A ball screw moves the mast of a plastering robot toward the wall, and this part carries the thrust from the ball nut to the mast's saddle. From the screw's axis, with x toward the saddle and z up, the nut has a 36 mm body and a flange with six M6 screws on a 47 mm circle at 45, 90, 135, 225, 270 and 315°. The saddle offers an ear 13.5 mm thick with two M6 threads at x = 57 and 80, z = 5.25, and its face is level with the nut flange's seat. The saddle's main edge begins at x = 99, and the deck lies 40 mm below the axis. Pressing mortar loads the joint with 295 N, the drive can push 1,440 N continuously, and a run against the stop reaches 4,300 N. Yearly need: 100.

The nut flange and the ear share one plane, so a flat plate bridges them without a step. It is cut by laser from 15 mm S235, then drilled and tapped in a jig.

The thrust acts 57 mm from the nearer ear screw. The plate is about 51 mm high there, less a 6.6 mm hole. At 4,300 N the bending moment is 245 N m and the stress about 147 MPa, below yield; at 1,440 N it is 49 MPa. The 15 mm also gives the nut's M6 screws ample thread.

Round the nut the plate is 66 mm high, which leaves 7 mm to the deck. It tapers to 30 mm at the ear, where only two screws must be covered, and ends at x = 93, 6 mm short of the saddle's edge. The 36.5 mm bore leaves the nut 0.25 mm all round, so it can settle on the screw's line before its screws are tightened. Zinc plating keeps rust off.

The model, in CadQuery:

```python
"""Nut plate. Joins the ball nut to the left saddle; origin on the screw's axis."""

import math
import cadquery as cq

DECK_Z = 272
BLOCK_H = 40
SEAT = 1.5
SLIDE_Z = DECK_Z - SEAT
SADDLE_Z, SADDLE_T, SADDLE_X = SLIDE_Z + BLOCK_H - SEAT, 15, 266
EAR_SCREW_Z = SADDLE_Z + (SADDLE_T + SEAT) / 2
SCREW_X = -365
SCREW_Z = 312
NUT_PLATE_T = 15
NUT_D, NUT_PCD, NUT_ANGLES, NUT_PLATE_SCREWS = 36, 47, (45, 90, 135, 225, 270, 315), (285, 308)  # DIN 69051 nut
CLEAR = {3: 3.4, 4: 4.5, 5: 5.5, 6: 6.6, 8: 9, 10: 11, 12: 13.5, 16: 17.5}  # ISO 273 clearance holes


def circle_of(pcd, angles):
    return [(pcd / 2 * math.cos(math.radians(a)), pcd / 2 * math.sin(math.radians(a))) for a in angles]


reach, z = -SADDLE_X - 6 - SCREW_X, EAR_SCREW_Z - SCREW_Z
plate = (
    cq.Workplane("XZ")
    .polyline([(-32, -33), (32, -33), (reach, -8), (reach, 22), (32, 33), (-32, 33)])
    .close()
    .extrude(-NUT_PLATE_T)
    .edges("|Y and (not >X)")
    .fillet(8)
    .edges("|Y and >X")
    .fillet(4)
)
plate = (
    plate.pushPoints([(0, 0)])
    .circle((NUT_D + 0.5) / 2)
    .cutBlind(-NUT_PLATE_T)
    .pushPoints(circle_of(NUT_PCD, NUT_ANGLES))
    .circle(6 / 2)
    .cutBlind(-NUT_PLATE_T)
    .pushPoints([(-x - SCREW_X, z) for x in NUT_PLATE_SCREWS])
    .circle(CLEAR[6] / 2)
    .cutBlind(-NUT_PLATE_T)
)

result = plate
```
